A frameless motor's magnet ring has to be carried on a gear shaft. The motor drives a knee through 51.4:1, and the wearer's leg must also be able to spin it from the other end.

Interfaces, measured up from the shaft's shoulder:
- The shoulder is 13 mm in diameter, and the seat above it 10.02 mm.
- A 3×3×8 parallel key is sunk 1.8 mm into the shaft, centred at 5.6 mm.
- The magnet ring has a 26 mm bore, is 33.8 mm outside and 12 mm long, and its foot stands at 1.5 mm.
- A bearing begins at 11.6 mm.

The motor's peak is 0.7 N m, and it turns at 3,170 rpm in a normal swing. We build 400 a year.

Through 51.4:1 the leg feels the rotor's inertia multiplied by 51.4², about 2,640 times, so this hub should be light. Turned from 7075-T6 it weighs about 12 g; the same shape in steel would be about 32 g. Six 4.5 mm holes on a 9.2 mm radius take out more metal and leave about 1.5 mm of wall outside them.

A flange 29 mm across and 1.5 mm thick sets the height of the magnet ring. Above it the hub is 25.97 mm in diameter, which leaves 0.015 mm all round for adhesive. The bond is about 9 mm long, and 0.7 N m loads it below 0.1 MPa.

The 10 mm bore is a 0.02 mm press on the shaft, with a broached keyway for the torque. The hub ends at 11.2 mm, 0.4 short of the bearing. Tumbling removes the burrs.

The model, in CadQuery:

```python
"""Rotor hub."""

import cadquery as cq

LEAD_IN = 0.3
ROTOR_KEY = (3, 8, 1.8)
STATOR_Z = 14
ROTOR_BORE = 26
ROTOR_SEAT_D, ROTOR_HUB_Z, ROTOR_HUB_TOP = 10, 10.5, 21.7


def turned(profile):
    """A solid of revolution about Z from (radius, height) points."""
    return cq.Workplane("XZ").polyline(profile).close().revolve(360, (0, 0), (0, 1))


def hub_slot(key, bore):
    """How far from the axis the keyway in a hub reaches."""
    return bore / 2 - key[2] + key[0] + 0.2


ROTOR_FOOT = STATOR_Z - 2
ROTOR_HUB = [(5.3, 0), (14.5, 0), (14.5, ROTOR_FOOT - ROTOR_HUB_Z), (ROTOR_BORE / 2 - 0.015, ROTOR_FOOT - ROTOR_HUB_Z), (ROTOR_BORE / 2 - 0.015, ROTOR_HUB_TOP - ROTOR_HUB_Z - 0.5), (ROTOR_BORE / 2 - 0.5, ROTOR_HUB_TOP - ROTOR_HUB_Z),
             (ROTOR_SEAT_D / 2, ROTOR_HUB_TOP - ROTOR_HUB_Z), (ROTOR_SEAT_D / 2, LEAD_IN)]
ROTOR_HUB_HOLES = (9.2, 6, 4.5)  # circle's radius, count, diameter

hub = (
    turned(ROTOR_HUB)
    .faces(">Z")
    .workplane(origin=(0, 0, 0))
    .polarArray(ROTOR_HUB_HOLES[0], 30, 360, ROTOR_HUB_HOLES[1])
    .hole(ROTOR_HUB_HOLES[2])
)
keyway = cq.Workplane("XY").box(hub_slot(ROTOR_KEY, ROTOR_SEAT_D), ROTOR_KEY[0], 40, centered=(False, True, True))

result = hub.cut(keyway)
```
